Each rail of our cutting machine ends in a box that people walk past. Please design its front and sides in one piece; top and bottom lids will be cut to suit.

Take the rail's centre line as the middle, heights from the floor, and depth forward from the rear face of the back plate. That plate is 496 mm wide and 5 thick, stands from 130 to 670 high, and your part is welded to it. There are 170 mm of depth to use.

A lift-out door, 278 x 370 mm, lies on the front between heights 213 and 583. Four lugs on its back carry it in your opening. Their outer edges span 249 x 341 mm, centred on the door, and need 0.5 mm of play all round. The door must lap the opening on every side.

The load is the door and the odd knock. No sharp upright corners, please. Quantity: 120 a year.

A U of 2 mm DC01 sheet wraps the back plate. It is laser-cut flat with its door opening, then both upright corners are rolled to 30 mm outside radius, so that nobody meets an edge in passing. That needs no die of its own, which suits 120 a year.

Outside it measures 500 mm wide, 540 high and 150 deep. The 496 mm between its sides takes the back plate, which squares the U for welding.

The opening is 250 x 342 mm: the span of the lugs plus 0.5 mm on each side. The door then laps it by 14 mm all round. Between the rolled corners the front is flat for 440 mm, so the door lies on flat sheet with 81 mm to spare on each side.

The model, in OpenSCAD:

```openscad
/* Cap shell. y runs back from its front face; the back plate's rear face, the brief's datum, lies at y = 150. */

$fn = 96;

CAP_W = 500;
CAP_D = 150;
CAP_Z = [130, 670];
CAP_R = 30;
CAP_T = 2;
CAP_DOOR_W = 278;
CAP_DOOR_Z = [213, 583];
DOOR_LAP = 14;
eps = 0.01;

w = CAP_W / 2;

// The cap's plan, set in by a distance at the front and sides, with rounded front corners.
module plan(inset, back) {
    hull() {
        for (side = [-1, 1])
            translate([side * (w - CAP_R), CAP_R])
                circle(r = CAP_R - inset);
        translate([inset - w, CAP_R])
            square([CAP_W - 2 * inset, back - CAP_R]);
    }
}

// The section of folded sheet.
module bent() {
    difference() {
        plan(0, CAP_D);
        plan(CAP_T, CAP_D + eps);
    }
}

// A rounded rectangle between two pairs of limits.
module window(x, y, radius = 4) {
    offset(r = radius)
        offset(delta = -radius)
            translate([x[0], y[0]])
                square([x[1] - x[0], y[1] - y[0]]);
}

// The opening behind a lift-out door with these limits.
module doorway(x, z) {
    window([x[0] + DOOR_LAP, x[1] - DOOR_LAP], [z[0] + DOOR_LAP, z[1] - DOOR_LAP]);
}

difference() {
    translate([0, 0, CAP_Z[0]])
        linear_extrude(height = CAP_Z[1] - CAP_Z[0])
            bent();
    translate([0, CAP_T + eps, 0])
        rotate([90, 0, 0])
            linear_extrude(height = CAP_T + 2 * eps)
                doorway([-CAP_DOOR_W / 2, CAP_DOOR_W / 2], CAP_DOOR_Z);
}
```
